This housing stands on a cell's table and carries a robot arm at its vertical shoulder axis, passing 122 N m about that axis and 114 N m of tilt into the table. From the axis and the table face, x forward, it meets: four M8 bolts on a 150 mm square centred at x -30; two 6 mm dowels at (45, ±57); at height 165, a flange with a 104 mm spigot 7 mm deep, six M5 on a 119 mm circle from 30° and a 3 mm dowel at x -59.5; M10 stop bolts at radius 80, ±144.5°; an M32 x 1.5 conduit fitting on top at x -108; and a connector plate at x -132 with six M4 at (y, z) ±43, 7; ±50, 82; ±43, 154.5. It also takes a 2.5 mm side plate, flush in the face at y -60 from x -132 to -48 and from height 13 to 156, with four M3 at x -124 and -54.5, heights 20 and 149; a 2 mm bottom plate, sunk clear of the table, with four M3 at (-123, ±63) and (51, ±42); and an M4 earth screw inside the rear wall at (y, z) 8, 8.5. A motor, 86 mm wide over its sockets, hangs inside down to height 50, the wiring must be reachable from one side and below, and 3,000 are needed a year in dry factories.

At 3,000 a year a die casting in A380 pays for its die and gives the hollow column, foot and bosses in one piece. One core from below forms the room. Its 0.8° draft lets the side walls start at 4 mm and thicken toward the 6 mm roof, where the arm's load enters.

The flange's M5 threads need a deep ring. Cored pockets between the screws keep that ring from becoming one thick lump that would shrink badly. Each stop bolt gets its own 19 mm boss.

The tilt puts about 114 / 0.15 = 760 N on the two rear bolts together, so the 8 mm of foot left under their milled seats is ample. The underside is relieved in the middle, so that the foot bears mainly along its two sides. One dowel hole is round and the other a slot, which forgives their spacing. A 90 x 134 mm rear opening and a side window give access to the wiring. The top, bore and foot are milled.

The model, in CadQuery:

```python
"""Base."""

import math
import cadquery as cq

STOCK = 0.5  # on cast faces that are machined
DRAFT, SHORT_DRAFT, CORE_R = 1.5, 3, 0.8
LEAD_IN = 0.5
PITCH = {3: 0.5, 4: 0.7, 5: 0.8, 8: 1.25, 10: 1.5, 32: 1.5}
TAP_DRILL = {3: 2.5, 4: 3.3, 5: 4.2, 8: 6.8, 10: 8.5, 32: 30.5}
CLEAR = {3: 3.4, 4: 4.5, 5: 5.5, 8: 9, 10: 11}
DRILL_POINT = 140
PIN_D = 3
PIN_IN = 5
PIN_GRIP = 0.02
REAM_STOCK = 0.2
BASE_R, BASE_REAR, BASE_TOP = 60, -132, 165
BASE_WALL, BASE_REAR_WALL, BASE_ROOF, BASE_DRAFT = 4, 5, 6, 0.8
COLLAR_R, COLLAR_Z, COLLAR_RUNOUT, COLLAR_COVE = 66, 148, 130, 30
FOOT_FRONT, FOOT_W, FOOT_T, FOOT_R, FOOT_DRAFT, FOOT_RELIEF, FOOT_BLEND = 63.5, 180, 10, 8, 1, 1.5, 3
FOOT_POCKET_X, FOOT_POCKET_Y, FOOT_POCKET_DEPTH = (-88, 28), (63, 84), 4
BOTTOM_EDGE = [(-129.5, 69), (-118, 69), (-109, 59), (22, 59), (39, 49), (58, 49)]  # half of the bottom plate
BOTTOM_SCREWS, BOTTOM_RECESS, BOTTOM_GAP = [(x, way * y) for x, y in ((-123, 63), (51, 42)) for way in (-1, 1)], 2.3, 0.4
BASE_EARTH = (8, 8.5)  # y and z inside the rear wall
BOLT_SQUARE = 150
BOLT_MIDDLE = -30
BOLT_SEAT = 8
BOLT_SEAT_D = 20
DOWEL_X, DOWEL_Y, DOWEL_D, DOWEL_SLOT = 45, 57, 6, 4  # a dowel hole and a dowel slot, 6 H7
BASE_BORE, BASE_POCKETS = 104, (56.5, 62, 8.2, 147)  # the pockets' radii, web and floor
GUSSET_D, GUSSETS = 8, [(-36.5, -53), (-36.5, 53)]
REAR_WINDOW, REAR_WINDOW_Z = (90, 134), 82
HATCH_FRONT, HATCH_Z, HATCH_T = -48, (13, 156), 2.5
HATCH_SCREW_X, HATCH_SCREW_Z, HATCH_WINDOW = (-124, -54.5), (20, 149), (54, 112)
CONDUIT_X = -108
CONDUIT_THREAD = 32
STOP_R, STOP_ANGLE, STOP_BOLT, STOP_BOLT_L, STOP_BOSS, STOP_CORE = 80, 144.5, 10, 20, 19, 7
REAR_SCREWS = [(way * y, z) for way in (-1, 1) for y, z in ((43, 7), (50, 82), (43, 154.5))]
FLANGE_PCD = 119


def tan(degrees):
    return math.tan(math.radians(degrees))


def polar(r, degrees):
    return r * math.cos(math.radians(degrees)), r * math.sin(math.radians(degrees))


def corners(dx, dy, x=0):
    return [(x + a * dx, b * dy) for a, b in ((-1, -1), (1, -1), (1, 1), (-1, 1))]


def revolved(profile):
    """A solid about z from its half section, (r, z) after (r, z)."""
    return cq.Workplane("XZ").polyline(profile).close().revolve(360, (0, 0, 0), (0, 1, 0))


def post(d, tip, root, places=((0, 0),), draft=SHORT_DRAFT):
    """A cast boss, or a core pin: d across at its tip, growing toward its root."""
    solid = revolved([(0, tip), (d / 2, tip), (d / 2 + abs(tip - root) * tan(draft), root), (0, root)]).val()
    return cq.Workplane("XY").pushPoints(list(places)).eachpoint(lambda loc: solid.moved(loc))


def seat(d, mouth, floor, x=0):
    """A machined bore with its lead-in."""
    profile = [(0, floor), (d / 2, floor), (d / 2, mouth - LEAD_IN), (d / 2 + LEAD_IN, mouth), (0, mouth)]
    return revolved(profile).translate((x, 0, 0))


def rounded(outline, radius, where=lambda v: True):
    """A closed outline with round corners."""
    return outline.fillet2D(radius, [v for v in outline.Vertices() if where(v)])


def oblong(width, height, radius):
    return cq.Sketch().rect(width, height).vertices().fillet(radius)


def pocket_outline(inner, outer, web, start, end, radius, z):
    """A pocket between the webs at two angles."""
    middle = (start + end) / 2
    a, b = (math.degrees(math.asin(web / 2 / r)) for r in (inner, outer))
    outline = (
        cq.Workplane("XY", origin=(0, 0, z))
        .moveTo(*polar(inner, start + a))
        .threePointArc(polar(inner, middle), polar(inner, end - a))
        .lineTo(*polar(outer, end - b))
        .threePointArc(polar(outer, middle), polar(outer, start + b))
        .close()
        .val()
    )
    return rounded(outline, radius)


def ring_pockets(inner, outer, web, floor, mouth, webs):
    """Cored pockets in a thick ring, with a web for each of its six screws and for its dowel."""
    lean = (mouth - floor) * tan(DRAFT)
    pockets = []
    for start, end in zip(webs, webs[1:] + [webs[0] + 360]):
        wide = pocket_outline(inner, outer, web, start, end, 1.3, mouth)
        narrow = pocket_outline(inner + lean, outer - lean, web + 2 * lean, start, end, 1.3 - lean, floor)
        pockets.append(cq.Solid.makeLoft([wide, narrow], True))
    return cq.Workplane("XY").newObject(pockets)


TOP = (0, 0, 1)
UNDER = (0, 0, -1)
REAR = (-1, 0, 0)
SIDE = (0, -1, 0)


def at(places, z):
    return [(x, y, z) for x, y in places]


def holes(mouths, out, d, depth, tapped=False, through=False, reamed=False):
    drilled_d = TAP_DRILL[d] if tapped else round(d - REAM_STOCK, 1) if reamed else d
    drilled_depth = depth + (0 if through else 2.5 * PITCH[d] if tapped else 1 if reamed else 0)
    profile = [(d / 2, 0), (d / 2, -depth)]
    if drilled_depth > depth:
        profile += [(drilled_d / 2, -depth), (drilled_d / 2, -drilled_depth)]
    r, z = profile[-1]
    profile += [(0, z if through else z - r / tan(DRILL_POINT / 2)), (0, 0)]
    solid = revolved(profile).val()
    x_dir = out[1:] + out[:1]
    return cq.Workplane("XY").newObject([solid.moved(cq.Plane(mouth, x_dir, out).location) for mouth in mouths])


BOLTS = corners(BOLT_SQUARE / 2, BOLT_SQUARE / 2, BOLT_MIDDLE)
STOP_BOLTS = [polar(STOP_R, way * STOP_ANGLE) for way in (-1, 1)]
STOP_DEPTH = STOP_BOLT_L + 1
FLANGE_ANGLES = [30, 90, 150, 210, 270, 330]
FLANGE_SCREWS = [polar(FLANGE_PCD / 2, angle) for angle in FLANGE_ANGLES]
HATCH_SCREWS = [(x, z) for x in HATCH_SCREW_X for z in HATCH_SCREW_Z]
BASE_CEILING = BASE_TOP - BASE_ROOF
BASE_PIN_ANGLE = 180
BASE_PIN = (-FLANGE_PCD / 2, 0)


def base_room():
    """What the die's main core forms from below."""
    height = BASE_CEILING + STOCK
    r, rear = BASE_R - BASE_WALL, BASE_REAR + BASE_REAR_WALL
    step_x, step_y = HATCH_FRONT + BASE_WALL, BASE_WALL + HATCH_T - BASE_R
    outline = (
        cq.Workplane("XY")
        .moveTo(rear, step_y)
        .lineTo(step_x, step_y)  # the wall steps in behind the side plate
        .lineTo(step_x, -r)
        .lineTo(0, -r)
        .threePointArc((r, 0), (0, r))
        .lineTo(rear, r)
        .close()
        .val()
    )
    plan = cq.Sketch().face(rounded(outline, 4, lambda v: v.X < BASE_REAR + 10))
    return (
        cq.Workplane("XY", origin=(0, 0, -STOCK))
        .placeSketch(plan)
        .extrude(height, taper=BASE_DRAFT)
        .edges()
        .filter(lambda e: height - 1 < e.Length() < height + 1 and abs(e.Center().x - HATCH_FRONT) < 2 * BASE_WALL)
        .fillet(1.1)
        .edges(">Z")
        .fillet(CORE_R)
    )


def bottom_plan(gap):
    points = [(x, -y) for x, y in BOTTOM_EDGE] + BOTTOM_EDGE[::-1]
    outline = rounded(cq.Workplane("XY").polyline(points).close().val(), 4)
    return cq.Sketch().face(outline.offset2D(gap)[0])


def foot():
    """The foot, drafted from the parting at y = 0."""
    half = FOOT_W / 2
    lean = half * tan(FOOT_DRAFT)
    front = FOOT_FRONT - lean
    points = [(BASE_REAR, -half), (front, -half), (FOOT_FRONT, 0), (front, half), (BASE_REAR, half)]
    outline = cq.Workplane("XY").polyline(points).close().val()
    plan = cq.Sketch().face(rounded(outline, FOOT_R, lambda v: abs(v.Y) > 1))
    section = [(-2 * half, -1), (2 * half, -1), (2 * half, FOOT_T - 2 * lean), (0, FOOT_T), (-2 * half, FOOT_T - 2 * lean)]
    return (
        cq.Workplane("XY", origin=(0, 0, -STOCK))
        .placeSketch(plan)
        .extrude(FOOT_T + 1)
        .intersect(cq.Workplane("YZ").polyline(section).close().extrude(200, both=True))
    )


def foot_relief():
    """The foot stands on two rails, each cored out between its bolts; the bottom plate lies in a recess between them."""
    section = [(-BASE_R + 14, -1), (BASE_R - 14, -1), (BASE_R - 17, FOOT_RELIEF), (-BASE_R + 17, FOOT_RELIEF)]
    relief = cq.Workplane("YZ").polyline(section).close().extrude(100)
    pocket = oblong(FOOT_POCKET_X[1] - FOOT_POCKET_X[0], FOOT_POCKET_Y[1] - FOOT_POCKET_Y[0], 5)
    for way in (-1, 1):
        middle = (sum(FOOT_POCKET_X) / 2, way * sum(FOOT_POCKET_Y) / 2, -1)
        relief = relief.union(cq.Workplane("XY", origin=middle).placeSketch(pocket).extrude(FOOT_POCKET_DEPTH + 1, taper=5))
    recess = (
        cq.Workplane("XY", origin=(0, 0, -1))
        .placeSketch(bottom_plan(BOTTOM_GAP + (BOTTOM_RECESS + 1) * tan(5)))
        .extrude(BOTTOM_RECESS + 1, taper=5)
    )
    return relief.union(recess)


def collar():
    top = BASE_TOP + STOCK
    outline = (
        cq.Workplane("XY")
        .moveTo(BASE_R - 0.2, COLLAR_RUNOUT)
        .radiusArc((COLLAR_R, COLLAR_Z), COLLAR_COVE)  # the collar runs out into the column in a cove
        .lineTo(COLLAR_R, top - 1.5)
        .lineTo(COLLAR_R - 1.5, top)
        .lineTo(0, top)
        .lineTo(0, COLLAR_RUNOUT)
        .close()
        .val()
    )
    section = cq.Sketch().face(rounded(outline, 10, lambda v: abs(v.Y - COLLAR_Z) < 0.01))
    return cq.Workplane("XZ").placeSketch(section).revolve(360, (0, 0, 0), (0, 1, 0))


def flange_ring():
    """Carries the flange where the column opens to the rear."""
    low, high = BASE_POCKETS[3] - 3, BASE_CEILING + 1
    ring = revolved([(BASE_BORE / 2 + 1.5, high), (BASE_BORE / 2 + 2.2, low), (COLLAR_R - 2, low), (COLLAR_R - 1.3, high)])
    return ring.intersect(
        cq.Workplane("XY")
        .box(-1 - BASE_REAR, 2 * (BASE_R - 5), BASE_TOP + STOCK, centered=(False, True, False))
        .translate((BASE_REAR, 0, 0))
    )


def base_casting():
    top = BASE_TOP + STOCK
    base = (
        cq.Workplane("XY", origin=(0, 0, -STOCK))
        .moveTo(BASE_REAR, -BASE_R)
        .lineTo(0, -BASE_R)
        .threePointArc((BASE_R, 0), (0, BASE_R))
        .lineTo(BASE_REAR, BASE_R)
        .close()
        .extrude(top + STOCK)
        .edges(">Z")
        .edges("not <X")
        .fillet(2)
        .union(collar())
        .union(foot())
    )
    # where the column stands on the foot
    base = base.edges(cq.selectors.BoxSelector((-100, -BASE_R - 1, FOOT_T - 2), (50, BASE_R + 1, FOOT_T + 1))).fillet(FOOT_BLEND)
    base = base.cut(foot_relief()).cut(base_room())

    base = base.union(post(STOP_BOSS, BASE_TOP - STOP_DEPTH, BASE_CEILING + 1, STOP_BOLTS))
    base = base.union(flange_ring())
    base = base.union(post(GUSSET_D, BASE_POCKETS[3] - 3, BASE_CEILING + 1, GUSSETS))  # fills the wedge between that ring and the wall

    base = (
        base.cut(post(BASE_BORE - 2 * STOCK - 0.8, BASE_CEILING, top))
        .cut(post(TAP_DRILL[CONDUIT_THREAD] - 2.5, BASE_CEILING, top, [(CONDUIT_X, 0)]))
        .cut(post(STOP_CORE, BASE_TOP - STOP_DEPTH, top, STOP_BOLTS, 1.2))
        .cut(ring_pockets(*BASE_POCKETS, top, sorted(FLANGE_ANGLES + [BASE_PIN_ANGLE])))
    )

    rear_core = (
        cq.Workplane("YZ", origin=(BASE_REAR, 0, REAR_WINDOW_Z))
        .placeSketch(oblong(*REAR_WINDOW, 5))
        .extrude(BASE_REAR_WALL + 3, taper=SHORT_DRAFT)
    )
    hatch = (
        cq.Workplane("XZ", origin=((BASE_REAR - 10 + HATCH_FRONT) / 2, HATCH_T - BASE_R, sum(HATCH_Z) / 2))
        .placeSketch(oblong(HATCH_FRONT - BASE_REAR + 10, HATCH_Z[1] - HATCH_Z[0], 2))
        .extrude(HATCH_T, taper=-SHORT_DRAFT)
    )
    hatch_window = (
        cq.Workplane("ZX", origin=(sum(HATCH_SCREW_X) / 2, HATCH_T - BASE_R, sum(HATCH_Z) / 2))
        .placeSketch(oblong(HATCH_WINDOW[1], HATCH_WINDOW[0], 6))
        .extrude(BASE_WALL + 3, taper=SHORT_DRAFT)
    )
    return base.cut(rear_core).cut(hatch).cut(hatch_window)


base = (
    base_casting()
    .intersect(cq.Workplane("XY").box(400, 400, BASE_TOP, centered=(True, True, False)))
    .cut(seat(BASE_BORE, BASE_TOP, BASE_CEILING - 1))
    .cut(seat(CONDUIT_THREAD, BASE_TOP, BASE_CEILING, CONDUIT_X))
    .cut(cq.Workplane("XY", origin=(0, 0, BOLT_SEAT)).pushPoints(BOLTS).circle(BOLT_SEAT_D / 2).extrude(FOOT_T + 1 - BOLT_SEAT))
    .cut(cq.Workplane("XY").center(DOWEL_X, DOWEL_Y).slot2D(DOWEL_SLOT + DOWEL_D, DOWEL_D, 90).extrude(FOOT_T))
)

for tool in (
    holes(at(BOLTS, BOLT_SEAT), TOP, CLEAR[8], BOLT_SEAT, through=True),
    holes(at([(DOWEL_X, -DOWEL_Y)], 0), UNDER, DOWEL_D, FOOT_T, through=True, reamed=True),
    holes(at([BASE_PIN], BASE_TOP), TOP, PIN_D - PIN_GRIP, PIN_IN, reamed=True),  # reamed undersize for a dowel's press fit
    holes(at(FLANGE_SCREWS, BASE_TOP), TOP, 5, 10, tapped=True),
    holes(at(STOP_BOLTS, BASE_TOP), TOP, STOP_BOLT, STOP_DEPTH, tapped=True, through=True),
    holes([(CONDUIT_X, 0, BASE_TOP)], TOP, CONDUIT_THREAD, BASE_ROOF, tapped=True, through=True),
    holes([(BASE_REAR, y, z) for y, z in REAR_SCREWS], REAR, 4, 9, tapped=True),
    holes([(x, HATCH_T - BASE_R, z) for x, z in HATCH_SCREWS], SIDE, 3, 8, tapped=True),
    holes(at(BOTTOM_SCREWS, BOTTOM_RECESS), UNDER, 3, 3.9, tapped=True),
    holes([(BASE_REAR, *BASE_EARTH)], REAR, 4, BASE_REAR_WALL + 0.3, tapped=True, through=True),
):
    base = base.cut(tool)

result = base
```
